If control of a robot's swing is lost, a cast ear on the turning part must run into a fixed stop, 210 mm from the swing axis. The pin for it stands in a 22 mm bore, 40 mm long and open below, in the cast base, where an M8 set screw from the side grips it 20 mm below the base's face, and carries a polyurethane bush 62 mm long and 42 mm in diameter, which it must also keep from climbing off; the ear strikes between 36 and 68 mm above the base's face. Under the drive's peak torque of 1,225 N·m the pin has to stay straight, but in a crash at full speed it must give way before either casting breaks, and be quick to replace; 300 are needed a year.

Peak torque pushes with 1,225 / 0.21 = 5.8 kN. The ear touches the bush from 36 to 62 mm up, so the force acts about 49 mm above the base and bends the pin with 286 N·m. At 22 mm diameter that is 274 MPa, below the yield of S355. A neck turned down to 20 mm would see 364 MPa and start to yield, so the shank keeps its full diameter.

The steel is deliberately ordinary and left soft. In a crash it bends and absorbs energy, where a hardened pin would pass the blow to the castings or snap.

A shank 40 mm long fills the bore. The 32 mm head, 5 mm thick, keeps the bush on, and being 5 mm smaller in radius it lets the bush squash before the ear can reach steel.

It is turned from bar in one piece, with a lead-in at the foot for a quick change.

The model, in build123d:

```python
"""Stop pin."""

import math
from types import SimpleNamespace as Sizes
from build123d import *

SLIP = 0.03
STOP_PIN = Sizes(r=210, z=150, d=22, seat=40, boss=46, head=32, head_t=5, screw=8)
J1_BUMPER = Sizes(d=42, length=62)
CENTRE = [(0, 0)]


def outline(corners):
    """A flat face through corners (x, y) or (x, y, radius)."""
    spots, edges, ends = [Vector(*c[:2]) for c in corners], [], []
    for k, corner in enumerate(corners):
        here = spots[k]
        if len(corner) == 2:
            ends.append((here, here))
            continue
        back, on = (spots[k - 1] - here).normalized(), (spots[(k + 1) % len(spots)] - here).normalized()
        half, radius = math.radians(back.get_angle(on)) / 2, corner[2]
        ends.append((here + back * (radius / math.tan(half)), here + on * (radius / math.tan(half))))
        edges.append(Edge.make_three_point_arc(ends[-1][0], here + (back + on).normalized() * (radius / math.sin(half) - radius), ends[-1][1]))
    edges += [Edge.make_line(a[1], b[0]) for a, b in zip(ends, ends[1:] + ends[:1]) if (a[1] - b[0]).length > 1e-6]
    face = Face(Wire(edges))
    return face if face.normal_at().Z > 0 else -face


def turned(face, profile, spots=CENTRE, mode=Mode.ADD):
    """Revolves corners (diameter, height over the face, and a corner radius if any) about the face's normal at each spot."""
    solid = Solid.revolve(Plane.XZ * outline([(d / 2, *rest) for d, *rest in profile]), 360, Axis.Z)
    add([solid.moved(face.location * Pos(*spot)) for spot in spots], mode=mode)


d, top = STOP_PIN.d - SLIP, J1_BUMPER.length + STOP_PIN.head_t
with BuildPart() as pin:
    turned(Plane.XY, [(0, -STOP_PIN.seat), (d - 2, -STOP_PIN.seat), (d, 1 - STOP_PIN.seat), (d, J1_BUMPER.length), (STOP_PIN.head, J1_BUMPER.length), (STOP_PIN.head, top - 1), (STOP_PIN.head - 2, top), (0, top)])

result = pin.part
```
